The deck joins a robot's two bulkheads and carries its equipment. From the robot's centre, x forward, in mm:

- Bulkheads: M5 threads at x ±128, y ±76. A bar under the rear end has one at (−244, 30).
- Arm mount, 10 kg: M8 threads in bars under the deck, at x 144 and 244, y ±50.
- The front bulkhead and arm bars move up to 10 mm forward as the chains wear, and up to 2 mm back with the 1 mm shims out at both ends of the frame.
- Electronics box, x −255 to −11: M6 mounts at x −242 and −24, y ±77.
- Grommets for 50 mm holes at (92, −46) and (−92, 46).
- Switchgear, held by M3 screws from above: x 86, y 2.5 and 77.5; x 30, y 12.5 and 79.5; x 36, y −62 and 2; x 121, y 23.5 and 64.5.
- Track cleats pass at y ±95.
- One a year.

Nearly everything here is a hole in the right place, so a flat laser-cut sheet does the job without bends or milling. The arm's 100 N goes straight into the bars below, and the deck is only clamped between.

The switchgear decides the thickness. Its M3 screws need threads in the deck itself, since nuts below would be out of reach once the robot is built. In 3 mm of 5052 they find six turns.

At the front, the bulkhead and arm holes become slots with 12 mm between end centres. They allow 10 mm forward and 2 mm back. The rear holes stay round and fix the deck's position.

A width of 176 mm leaves 7 mm beside the cleats. The rear edge, at x −258, just covers the box. With the front edge as far out, at x 258, the arm's outer slots would break through it by 0.5 mm. Each would leave a gap 4 mm wide between sharp points, which can cut a hand. So the front edge lies 10 mm further forward, at x 268, which leaves 9.5 mm of metal beyond the slots and makes the length 526 mm. Corners of 10 mm radius spare hands and cables.

The model, in FreeCAD:

```python
"""Deck."""

import FreeCAD as App
import Part
from FreeCAD import Vector

CLEAR = {3: 3.4, 4: 4.5, 5: 5.5, 6: 6.6, 8: 9, 10: 10.5}
PROFILE = 20
FRAME_L = 276
SHIM_T = 1
TAKE_UP = 10
UPRIGHT_X = (FRAME_L - PROFILE) / 2
DECK_T = 3
DECK_W = 176
DECK_L = 526
DECK_X = 5  # longer at the front, to close the arm's slots
DECK_CORNER = 10
DECK_SCREW_SPAN = 152
ARM_MOUNT, ARM_MOUNT_X = 100, 194
BEARER_DECK_Y = -30
BEARER_X = (ARM_MOUNT_X + ARM_MOUNT / 2, ARM_MOUNT_X - ARM_MOUNT / 2)
GROMMET_HOLE = 50
GROMMET_X = 92
GROMMET_Y = -46
BOX_X = -133
MOUNTS = (218, 154)
ISOLATOR, ISOLATOR_AT = (44, 66, 28), (86, 40)
CONTACTOR, CONTACTOR_AT = (44, 58, 46), (30, 46)
MINUS_BLOCK, MINUS_BLOCK_AT = (18, 55, 16), (36, -30)
CHARGE_SOCKET, CHARGE_SOCKET_AT = (24, 32, 28), (121, 44)
EAR = 9


def grid(dx, dy, z=0):
    return [Vector(x * dx / 2, y * dy / 2, z) for x in (-1, 1) for y in (-1, 1)]


def within(origin, places):
    return [origin + place for place in places]


DECK_FRONT_HOLES = grid(2 * UPRIGHT_X, DECK_SCREW_SPAN)[2:]
DECK_REAR_HOLES = [Vector(-p.x, -p.y, 0) for p in [*DECK_FRONT_HOLES, Vector(BEARER_X[0], BEARER_DECK_Y, 0)]]
SWITCHGEAR_HOLES = [Vector(at[0], at[1] + side * (size[1] + EAR) / 2, 0)
                    for at, size in ((ISOLATOR_AT, ISOLATOR), (CONTACTOR_AT, CONTACTOR), (MINUS_BLOCK_AT, MINUS_BLOCK), (CHARGE_SOCKET_AT, CHARGE_SOCKET))
                    for side in (-1, 1)]


def drill(d, depth, places):
    return [Part.makeCylinder(d / 2, depth, place) for place in places]


def slot(length, d, depth, place):
    x, r = length / 2, d / 2
    wire = Part.Wire([
        Part.LineSegment(Vector(-x, -r, 0), Vector(x, -r, 0)).toShape(),
        Part.Arc(Vector(x, -r, 0), Vector(x + r, 0, 0), Vector(x, r, 0)).toShape(),
        Part.LineSegment(Vector(x, r, 0), Vector(-x, r, 0)).toShape(),
        Part.Arc(Vector(-x, r, 0), Vector(-x - r, 0, 0), Vector(-x, -r, 0)).toShape(),
    ])
    return Part.Face(wire).extrude(Vector(0, 0, depth)).translated(place)


def take_up_holes(d, sliding, fixed=()):
    """Slots for the screws that move forward with the front bulkhead, and holes for those that stay."""
    slots = [slot(TAKE_UP + 2 * SHIM_T, d, DECK_T, place)
             for place in within(Vector(TAKE_UP / 2 - SHIM_T, 0, 0), sliding)]
    return slots + drill(d, DECK_T, fixed)


deck = Part.makeBox(DECK_L, DECK_W, DECK_T, Vector(DECK_X - DECK_L / 2, -DECK_W / 2, 0))
corners = [e for e in deck.Edges if e.BoundBox.ZLength > DECK_T / 2]
deck = deck.makeFillet(DECK_CORNER, corners)

holes = take_up_holes(CLEAR[5], DECK_FRONT_HOLES, DECK_REAR_HOLES)
holes += drill(CLEAR[6], DECK_T, within(Vector(BOX_X, 0, 0), grid(*MOUNTS)))
holes += take_up_holes(CLEAR[8], within(Vector(ARM_MOUNT_X, 0, 0), grid(ARM_MOUNT, ARM_MOUNT)))
holes += drill(GROMMET_HOLE, DECK_T, [Vector(GROMMET_X, GROMMET_Y, 0), Vector(-GROMMET_X, -GROMMET_Y, 0)])
holes += drill(3, DECK_T, SWITCHGEAR_HOLES)

result = deck.cut(holes)
Part.show(result)
```
